This part closes three empty units at the front of a 19-inch rack, to stop hot air and hands. The datum is the centre of its front face, with x across, z up and y into the rack.

- Front: 482.6 × 132.55 mm. Neighbours' edges lie at z = ±67.075.
- It is held against two posts by four M6 screws at x = ±232.55, z = ±28.575. The spacing across may be 2 mm out.
- The posts' inner edges are at x = ±225. Cables cross 12 mm behind the post faces and must not be touched.
- A hand pushes with 100 N in the middle: 4 mm of give at most, 0.5 mm of it lasting.
- No 3 mm rod may pass, edges included.
- Metal must make electrical contact with the posts.
- Under 1 kg; dry room; light grey.
- 4,000 a year, with no dedicated tooling and no welding.

A flat steel plate stiff enough for the push would be about 3 mm thick and weigh 1.5 kg. I fold 1.2 mm DC01 into a shallow channel instead, 9 mm deep overall and 0.66 kg. Its flanges stand 7.8 mm behind the posts and about 9.8 mm when pushed, short of the cables.

The flanges are 444.5 mm long. They clear the posts by 2.75 mm each side, and by 0.25 mm when the panel sits at the end of its slots. Those slots, 11 × 8 mm, give an M6 screw 2.5 mm of play each way across.

Notches 2 mm wide part the flanges from the ears, which stay flat. An inside radius of 0.8 mm ends the bend 2 mm from the edge, so notches 2.5 mm deep reach past it and still stop the rod beside a neighbour with a plain edge.

Laser cutting and two brake bends need no special tools. Powder coat gives the grey; the backs of the ears are masked for contact.

CAD program (CadQuery, mm):

```python
"""Panel. Origin in the middle of the face; the flanges point to +y, into the rack."""

import cadquery as cq

UNIT = 44.45
UNITS = 3
PANEL_GAP = 0.8  # to the neighbour above or below
WIDTH = 482.6
HEIGHT = UNITS * UNIT - PANEL_GAP
SLOT_PITCH_X = 465.1
SLOT_PITCH_Z = 57.15
SLOT_LENGTH = 11  # for the rack's M6 screws
SLOT_WIDTH = 8
THICKNESS = 1.2
DEPTH = 9  # from the face to the flange's edge
BEND_RADIUS = 0.8  # inside; tight, so that the bend ends within the reliefs
FLANGE_LENGTH = 444.5  # passes the 450 opening between the posts
FLANGE_CORNER = 2
EAR_CORNER = 0.6
RELIEF_WIDTH = 2
RELIEF_DEPTH = 2.5  # reaches past the bend, so that the ears stay flat
RELIEF_PITCH = FLANGE_LENGTH + RELIEF_WIDTH
OUTER_RADIUS = BEND_RADIUS + THICKNESS

# Face with both ears, cut back where the bends begin
panel = (
    cq.Workplane("XZ")
    .rect(WIDTH, HEIGHT)
    .extrude(-THICKNESS)
    .pushPoints([(0, -HEIGHT / 2), (0, HEIGHT / 2)])
    .rect(RELIEF_PITCH, 2 * OUTER_RADIUS)
    .cutBlind(-THICKNESS)
)

# Top and bottom flange, folded to the rear
flange = (
    cq.Workplane("YZ")
    .moveTo(OUTER_RADIUS, HEIGHT / 2)
    .lineTo(DEPTH, HEIGHT / 2)
    .lineTo(DEPTH, HEIGHT / 2 - THICKNESS)
    .lineTo(OUTER_RADIUS, HEIGHT / 2 - THICKNESS)
    .radiusArc((THICKNESS, HEIGHT / 2 - OUTER_RADIUS), -BEND_RADIUS)
    .lineTo(0, HEIGHT / 2 - OUTER_RADIUS)
    .radiusArc((OUTER_RADIUS, HEIGHT / 2), OUTER_RADIUS)
    .close()
    .extrude(RELIEF_PITCH / 2, both=True)
)
panel = panel.union(flange).union(flange.mirror("XY"))

# Round-ended bend reliefs and mounting slots
panel = (
    panel.rarray(RELIEF_PITCH, HEIGHT, 2, 2)
    .slot2D(2 * RELIEF_DEPTH, RELIEF_WIDTH, 90)
    .cutBlind(-DEPTH)
    .rarray(SLOT_PITCH_X, SLOT_PITCH_Z, 2, 2)
    .slot2D(SLOT_LENGTH, SLOT_WIDTH)
    .cutBlind(-DEPTH)
)

# Eased corners on ears and flanges
panel = panel.edges("|Y").edges("<Z or >Z").edges("<Y").fillet(EAR_CORNER)
panel = panel.edges("|Z").edges(">Y").fillet(FLANGE_CORNER)

result = panel
```
